- Needed: the hinge pin of a folding drone arm. The same pin also carries the arm's latch lever, so an aircraft has eight; 160,000 a year.
- Datum: the outer face of the first cheek. Two aluminium cheeks, each 6 mm thick, have 8.0 mm holes in line. The outer face of the second is 70 mm away.
- Between them turns the arm's root, on two bronze bushes of 8.02 mm bore, each 15 mm long and starting 0.2 mm inside a cheek. The root needs its 0.4 mm of end play, so the cheeks must not be drawn together.
- Worst load: 3.3 kN across the pin at the middle of one bush, 10.7 mm from the middle of the nearer cheek. The cheeks' middles are 64 mm apart.
- Turned by hand a few times a day; rain, dust and spray chemicals.
- A dealer must be able to take it out with spanners.

Strength comes first. As a beam on the two cheeks the pin sees 3,300 × 10.7 × 53.3 / 64 = 29 N m, which is about 580 MPa in an 8 mm round. A2-70 stainless yields at 450, so the bolt is 420, hardened to 40 HRC, and solid throughout.

The shank is ground to 7.97 mm after hardening. It slides through the cheeks and runs with 0.05 mm of play in the bushes. It is 71 mm long and ends in a shoulder, from which an 11 mm M6 stud goes on. The washer seats on that shoulder, so that a lock nut can be fully tightened without pinching the cheeks. A shank of exactly 70 mm would not ensure this: the cheeks' outer faces are left as extruded, which can put them some 0.7 mm further apart. The washer would then land on the cheek, and the nut would take up all of the root's 0.4 mm of play. That the bolt can slide about a millimetre endways does no harm.

At this volume cold heading is the cheapest start. It upsets the 13 mm hexagon head, 4 mm high, and reduces the stud with almost no waste, and the thread is rolled. A short relief separates thread and shoulder.

CAD program (CadQuery, mm):

```python
"""Pivot bolt. Solid through both cheeks: hexagon head, ground shank, and an M6 stud whose washer seats on the shank's shoulder."""

import math
import cadquery as cq

PITCH = {3: 0.5, 4: 0.7, 5: 0.8, 6: 1.0, 8: 1.25, 12: 1.0, 13.16: 1.337, 14: 1.0, 36: 1.5}
PIN_D = 8
PIVOT_HEAD = (13, 4)
PIVOT_STUD = 11
BRACKET_H = 70
PIVOT_SHANK = BRACKET_H + 1  # as extruded, the cheeks' outer faces can stand 0.7 further apart


def sin(angle):
    return math.sin(math.radians(angle))


def cos(angle):
    return math.cos(math.radians(angle))


def polar(r, count, start=0):
    return [(r * cos(start + 360 * k / count), r * sin(start + 360 * k / count)) for k in range(count)]


def revolved(corners):
    """Half a section as (radius, z), revolved about z."""
    return cq.Workplane("XZ").polyline(corners).close().revolve(360, (0, 0, 0), (0, 1, 0))


flats, high = PIVOT_HEAD
head = (
    cq.Workplane("XY")
    .polyline(polar(flats / 2 / cos(30), 6))
    .close()
    .extrude(high)
    .intersect(revolved([(0, 0), (7.6, 0), (7.6, high - 0.8), (6.2, high), (0, high)]))
)

r, tip = PIN_D / 2 - 0.015, -PIVOT_SHANK - PIVOT_STUD
shank = revolved([
    (0, 0),
    (r, 0),
    (r, 0.5 - PIVOT_SHANK),
    (r - 0.3, -PIVOT_SHANK),
    (2.68, -PIVOT_SHANK),
    (2.68, -PIVOT_SHANK - PITCH[6]),
    (3, -PIVOT_SHANK - PITCH[6]),
    (3, tip),
    (0, tip),
])

result = head.union(shank)
```
